- Need: hold one IC still in its track, with the queue resting on it, while the IC below drops away. A steel pin of 2 mm diameter and 36 length presses on its face; this part joins the pin to its drive.
- Two tracks lie side by side, 28 apart. Their ICs differ a little in thickness, and both must be held.
- Datum: the pin's axis. A solenoid core of 6 mm diameter with an M3 end thread lies 10 above it. It pulls 5 N over 3 mm.
- Round the core, an 8 mm spring pushes on the part with 2.4 to 3.2 N.
- Another moving plate starts 9 below the pin; a fixed post of 8 mm diameter stands 14 to the side.
- The pin enters a block at up to 125 °C.
- 120 a year.

ICs of unequal thickness rule out one bar across both tracks, since the thicker IC would keep the second pin off the thinner. Each track gets its own short arm, pushed by its own spring.

The arm is a milled strip of 6061, 10 wide, 19 long and 6 thick. Ten millimetres carry the 8 mm spring with 1 to spare each side, and leave 5 to the post. It ends 4 below the pin, well short of the plate there.

Strength isn't the question: 3.2 N x 10 mm = 32 N·mm gives under 1 MPa beside the pin's hole. Squareness is. Core seat and pin hole are bored in one set-up; the seat is 6.03 wide and 2 deep, with an M3 screw from the other side. The pin is bonded in a 2.03 hole, because a press fit may loosen in the heat.

The part in build123d (millimetres):

```python
"""Clamp arm. Each track has its own clamp, with its own spring, so that ICs of any height are held.
Drawn upside down: the pin's axis is at z = 0, and the core's seat, which lies 10 above it in use, is at z = -10."""

from build123d import *

RIGHT = (1, 0, 0)
AHEAD = (0, -1, 0)
BACK = (0, 1, 0)
BOND_GAP = 0.03  # for retaining compound round the pin, where a press might let go in the heat
PIN_D = 2
YOKE_T = 6
CLAMP_ARM = 10
SEAT_GAP = 0.03
SOLENOID_CORE_D = 6
YOKE_SEAT = 2


def facing(point, way, x_dir=None):
    """A place at a point, with its z along way."""
    return Plane(origin=point, x_dir=x_dir or (BACK if abs(way[0]) > 0.9 else RIGHT), z_dir=way).location


CLEAR = {2.9: 3.4, 3: 3.4, 4: 4.5, 4.2: 4.8, 5: 5.5, 6: 6.6, 8: 9, 10: 11}
LOW, HIGH = (Align.CENTER, Align.CENTER, Align.MIN), (Align.CENTER, Align.CENTER, Align.MAX)
CUT = Mode.SUBTRACT


def rounds(d, z0, z1, places=((0, 0),), mode=Mode.ADD):
    """Cylinders from z0 to z1 at these places."""
    with Locations(*[(at if isinstance(at, Location) else Pos(*at)) * Pos(0, 0, min(z0, z1)) for at in places]):
        Cylinder(d / 2, abs(z1 - z0), align=LOW, mode=mode)


def bores(d, depth, places, lead_in=0.5, far_end=False):
    """Holes down from these places, each with a chamfered mouth."""
    rounds(d, 0, -depth, places, CUT)
    with Locations(*places, *[at * Location((0, 0, -depth), (180, 0, 0)) for at in places if far_end]):
        Cone(d / 2, d / 2 + lead_in, lead_in, align=HIGH, mode=CUT)


def prism(plane, outline, depth, corner=0, mode=Mode.ADD):
    """An outline on a plane, extruded along its normal."""
    with BuildSketch(plane) as sketch:
        Polygon(*outline, align=None)
        if corner:
            fillet(sketch.vertices(), corner)
    extrude(sketch.sketch, depth, dir=plane.z_dir, mode=mode)


def yoke(outline, pins, arm):
    """The pins are bonded in on a gauge that sets their tips; at the end of the arm a solenoid's core is seated, and pulls."""
    prism(Plane.XZ, outline + [(-x, z) for x, z in outline[::-1]], -YOKE_T, 1.5)
    bores(PIN_D + BOND_GAP, YOKE_T, [facing((x, 0, 0), AHEAD) for x in pins], 0.3)
    bores(SOLENOID_CORE_D + SEAT_GAP, YOKE_SEAT, [facing((0, 0, -arm), AHEAD)], 0.3)
    rounds(CLEAR[3], 0, YOKE_T, [facing((0, 0, -arm), BACK)], CUT)


with BuildPart() as plate:
    yoke([(5, -CLAMP_ARM - 5), (5, 4)], [0], CLAMP_ARM)

result = plate.part
```
